When a robot's turret reaches the end of its turn, this piece hits a steel dog on the base. It is meant to be the piece that suffers in a crash.

Heights are from the turret's lower face, radii from the turning axis.

- The turret has an upright slot, open outward and at both ends, 40.1 mm wide and 35 deep. Its back is at radius 247, and it runs from the lower face to 80 mm above. At least 60 mm of ductile iron lies behind it.
- The dog's neck spans radii 257 to 281. Its top is 19 mm below the lower face.
- The dog's guide lies 58 mm below and must not be touched.
- It must bear 42 kN along the turn without yielding, and bend before 130 kN to spare the castings.
- A fitter replaces it from outside, with the robot standing.
- Make 3,000 a year.

Two limits settle this piece: it may not yield at 42 kN, and it must bend below 130. A plain bar of known yield does that better than a hardened one, so I take hot-rolled S355 flat bar, 50 × 30 mm, sawn 135 long, milled on both narrow sides to a width of 40 mm, +0/−0.1, and drilled. Bar rolled 40 wide can be over half a millimetre too wide, and the slot leaves 0.1. Cold drawing would hold the width, but it raises the yield.

The bar hangs 55 mm below the turret. It meets the dog over 36 mm of height and stays 3 mm above the guide. The push acts 37 mm below the slot's edge. At 42 kN the bending stress there is 42,000 × 37 / 8,000 = 194 MPa. At this thickness S355 yields from 345 MPa, so the section turns fully plastic from 345 × 12,000 / 37 = 112 kN. Bars that yield above 400 MPa are refused.

The slot's walls take the blow, so the two M12 screws only hold the bar against the back. Their holes run straight through from the outer face. With both screws out, the bar comes away outward. It is tumbled to break the sawn edges, then painted, with the milled sides masked over the upper 80 mm, since paint there would fill the slot's play. Grease keeps them from rust.

The model, in build123d:

```python
"""Striker. Z is the turning axis and starts 276 mm below the turret's lower face; the bar lies toward -Y."""

import math
from typing import NamedTuple
from build123d import *

LEAD_IN = 0.5
RUN_IN = 0.3  # a cut begins this far outside its face
PITCH = {3: 0.5, 4: 0.7, 5: 0.8, 6: 1, 8: 1.25, 10: 1.5, 12: 1.75, 16: 2, 20: 2.5, 30: 2}
CLEAR = {3: 3.4, 4: 4.5, 5: 5.5, 6: 6.6, 8: 9, 10: 11, 12: 13.5, 16: 17.5, 20: 24}
CUT = Mode.SUBTRACT


def spot(axis, h, u=0, v=0):
    """The point at h along an axis; u and v are its other two coordinates, in the order x, y, z."""
    return Vector(*{"X": (h, u, v), "Y": (u, h, v), "Z": (u, v, h)}[axis[-1]])


def way(name):
    return spot(name, -1 if name[0] == "-" else 1)


def grid(us, vs):
    return [(u, v) for u in us for v in vs]


def box(u0, u1, v0, v1, radius=0):
    return [(u0, v0, radius), (u1, v0, radius), (u1, v1, radius), (u0, v1, radius)]


def outline(corners, place):
    """A sketch through corners (u, v) or (u, v, radius); place gives each its point in space."""
    points = [place(*corner[:2]) for corner in corners]
    turns = []
    for k, corner in enumerate(corners):
        here, radius = points[k], corner[2] if len(corner) > 2 else 0
        if not radius:
            turns.append([here])
            continue
        back, on = (points[k - 1] - here).normalized(), (points[(k + 1) % len(points)] - here).normalized()
        half = math.acos(back.dot(on)) / 2
        crown = here + (back + on).normalized() * (radius / math.sin(half) - radius)
        turns.append([here + back * (radius / math.tan(half)), crown, here + on * (radius / math.tan(half))])
    edges = []
    for turn, following in zip(turns, turns[1:] + turns[:1]):
        if len(turn) == 3:
            edges.append(Edge.make_three_point_arc(*turn))
        if (following[0] - turn[-1]).length > 1e-6:
            edges.append(Edge.make_line(turn[-1], following[0]))
    return Face(Wire(edges))


def sketch(corners, axis, h):
    return outline(corners, lambda u, v: spot(axis, h, u, v))


def slab(corners, axis, start, end, edge=0, mode=Mode.ADD):
    """Extrudes a sketch along an axis; edge rounds both rims."""
    face, along = sketch(corners, axis, start), spot(axis, end - start)
    if edge:
        solid = Solid.extrude(face, along)
        levels = solid.edges().group_by(getattr(Axis, axis))
        add(solid.fillet(edge, levels[0] + levels[-1]), mode=mode)
    else:
        extrude(face, along.length, dir=along.normalized(), mode=mode)


class Cut(NamedTuple):
    """A machined feature. The tool comes from the side named, enters at start and stops at end.

    face: a flat, d across or (width, height)     seat: a bore that fits, with a lead-in     room: a clearance bore
    drill, tap, ream: holes                       sink: a counterbore or spot face           slot: (width, height, corner)
    spigot: a flat, d across, round a pilot whose diameter stands under cored     flange: the same round a wall, without a lead-in
    back: the far face of a flange, d across, turned away from start to end as far in as the diameter under cored
    """
    kind: str
    name: str
    side: str
    spots: list
    start: float
    end: float
    d: float | tuple
    cored: float = 0  # the opening that is there already


def cutter(cut):
    """What one feature takes away, with its mouth on the origin and its depth along -Z."""
    depth = abs(cut.end - cut.start)
    if isinstance(cut.d, tuple):
        w, h, corner = (*cut.d, 0)[:3]
        return Solid.extrude(sketch(box(-w / 2, w / 2, -h / 2, h / 2, corner), "Z", RUN_IN), (0, 0, -depth - RUN_IN))
    if cut.kind == "spigot":
        r = cut.cored / 2
        ring = [(r - LEAD_IN - RUN_IN, RUN_IN), (cut.d / 2, RUN_IN), (cut.d / 2, -depth), (r, -depth), (r, -LEAD_IN)]
        return Solid.revolve(sketch(ring, "Y", 0), 360, Axis.Z)
    if cut.kind == "flange":
        return Solid.revolve(sketch(box(cut.cored / 2, cut.d / 2, -depth, RUN_IN), "Y", 0), 360, Axis.Z)
    if cut.kind == "back":
        return Solid.revolve(sketch(box(cut.cored / 2, cut.d / 2 + RUN_IN, -depth - RUN_IN, 0), "Y", 0), 360, Axis.Z)
    r = cut.d / 2
    wall = [(r, RUN_IN), (r, -depth), (0, -depth)]
    if cut.kind == "seat":
        wall = [(r + LEAD_IN + RUN_IN, RUN_IN), (r, -LEAD_IN), *wall[1:]]
    elif cut.kind == "tap":
        pilot, deep = pilot_hole(cut)
        wall = [(r, RUN_IN), (r, -depth), (pilot / 2, -depth), (pilot / 2, -deep), (0, -deep)]
    return Solid.revolve(sketch([(0, RUN_IN), *wall], "Y", 0), 360, Axis.Z)


def pilot_hole(cut):
    """Diameter and depth of the drilled hole under a thread or a reamed hole."""
    depth = abs(cut.end - cut.start)
    if cut.kind == "ream":
        return round(cut.d - 0.2, 1), depth
    return round(cut.d - PITCH[cut.d] + 0.01, 1), depth + 3 * PITCH[cut.d]


def facing(side, h, u=0, v=0):
    """A place whose Z looks toward the side named."""
    return Location(Plane(spot(side, h, u, v), x_dir=spot(side, 0, 1, 0), z_dir=way(side)))


def machine(cuts):
    """Flats first, then bores, then holes."""
    for kinds in (("face", "back", "flange", "slot", "room"), ("seat", "spigot", "sink"), ("drill", "tap", "ream")):
        if tools := [facing(cut.side, cut.start, *at) * cutter(cut) for cut in cuts if cut.kind in kinds for at in cut.spots]:
            add(tools, mode=CUT)


BASE_TOP = 180
STOP_Z, DOG_Y = BASE_TOP + 2, 269
STRIKER_HALF = 20
STRIKER_SEAT_Y = -247
STRIKER_TOP = 356
STRIKER_SCREWS = grid((0,), (298, 336))
STOP_BLOCK = ((-125, 125), (DOG_Y - 25, DOG_Y + 25), (STOP_Z, STOP_Z + 36))
STRIKER = ((-STRIKER_HALF, STRIKER_HALF), (STRIKER_SEAT_Y - 30, STRIKER_SEAT_Y), (STOP_BLOCK[2][1] + 3, STRIKER_TOP))
STRIKER_CUTS = [Cut("drill", "screws", "-Y", STRIKER_SCREWS, STRIKER[1][0], STRIKER_SEAT_Y + 1, CLEAR[12])]


def block(limits):
    slab(box(*limits[0], *limits[1]), "Z", *limits[2])


with BuildPart() as striker:
    block(STRIKER)
    machine(STRIKER_CUTS)

result = striker.part
```
